Close the rear end of a crane's boom and carry the sensor that measures its length. The boom ends in a six-sided steel tube, 116 mm wide and 189 mm high outside with a 6 mm wall, and an 8 mm thick band lies round it, flush with its end. Two of the tube's sides are upright; the other four slope at 30° to a ridge on top and a keel below, and its outer corners have a radius of 20 mm. From the boom's axis, the sensor's wire runs 20 mm below. Its flange is 4 mm thick and has two 5.5 mm holes, 38 mm to each side of the wire, for M5 × 10 screws. The wire's clip must pass through to the inside by hand. The sliding tube inside pushes up with 6.7 kN only 45 mm ahead of this end and tries to spread it. The end stands in the rain, and it is the boom's lowest point when the boom is raised, by up to 70°. 60 a year.

The end of the tube needs a stiff cover, because 6.7 kN acts so close to it. A flat plate welded all round holds the six sides in shape.

It is laser-cut from 8 mm S355. Its outline follows the tube and stands 2 mm outside it. The band reaches 8 mm out, so a 6 mm step remains for a fillet weld all round.

The sensor's two screws go into tapped M5 holes. After the 4 mm flange, 6 mm of each screw is left, and all of it finds thread in 8 mm of plate. Between them is a 40 mm hole, centred on the wire, wide enough to draw the clip through. The sensor's body covers this hole once it is screwed on. From the hole's edge to each thread there are 15.5 mm of steel.

A 10 mm hole 82 mm below the boom's axis is the drain. Its edge lies 1.5 mm over the inside of the keel. Without it, rain that has run in at the front gathers on the plate when the boom is raised and covers its lowest 48 mm, up to the edge of the 40 mm hole, where it reaches the sensor's wire entry.

The part in build123d (millimetres):

```python
"""Heel plate, drawn lying flat: the boom's axis is the z axis, which points rearward, and y points up."""

import math
from build123d import *

def cos(degrees):
    return math.cos(math.radians(degrees))


def tan(degrees):
    return math.tan(math.radians(degrees))


ROOF = 30
BASE = (58, 84.5, 6, 14)
HEEL_T, HEEL_SCREWS, WIRE_HOLE = 8, [(-38, -20), (38, -20)], 40
HEEL_DRAIN, HEEL_DRAIN_D = (0, -82), 10  # close over the inside of the keel
UP = (Align.CENTER, Align.CENTER, Align.MIN)


def outline(points):
    """A polygon. A third number rounds that corner, or chamfers it if negative."""
    corners = [p[:2] for p in points]
    if sum(a[0] * b[1] - a[1] * b[0] for a, b in zip(corners, corners[1:] + corners[:1])) < 0:
        corners.reverse()
    with BuildSketch() as shape:
        Polygon(*corners, align=None)
        for x, y, size in (p for p in points if len(p) == 3 and p[2]):
            (fillet if size > 0 else chamfer)(shape.vertices().sort_by_distance((x, y, 0))[0], abs(size))
    return shape.sketch


def corners(section):
    """The upper half of a hexagonal section, from one upright side over the ridge to the other."""
    side, apex = section[0], section[1] / cos(ROOF)
    return [(side, 0), (side, apex - side * tan(ROOF)), (0, apex), (-side, apex - side * tan(ROOF)), (-side, 0)]


def hexagon(section, r=0):
    upper = corners(section)[1:4]
    return outline([(y, z, r) for y, z in upper] + [(-y, -z, r) for y, z in upper])


with BuildPart() as heel:
    extrude(hexagon((BASE[0] + 2, BASE[1] + 2), sum(BASE[2:])), HEEL_T)
    with Locations(*HEEL_SCREWS):
        Cylinder(5 / 2, HEEL_T, align=UP, mode=Mode.SUBTRACT)  # M5
    with Locations((0, HEEL_SCREWS[0][1])):
        Cylinder(WIRE_HOLE / 2, HEEL_T, align=UP, mode=Mode.SUBTRACT)  # for the sensor's wire and its clip
    with Locations(HEEL_DRAIN):
        Cylinder(HEEL_DRAIN_D / 2, HEEL_T, align=UP, mode=Mode.SUBTRACT)  # lets rain out with the boom raised

result = heel.part
```
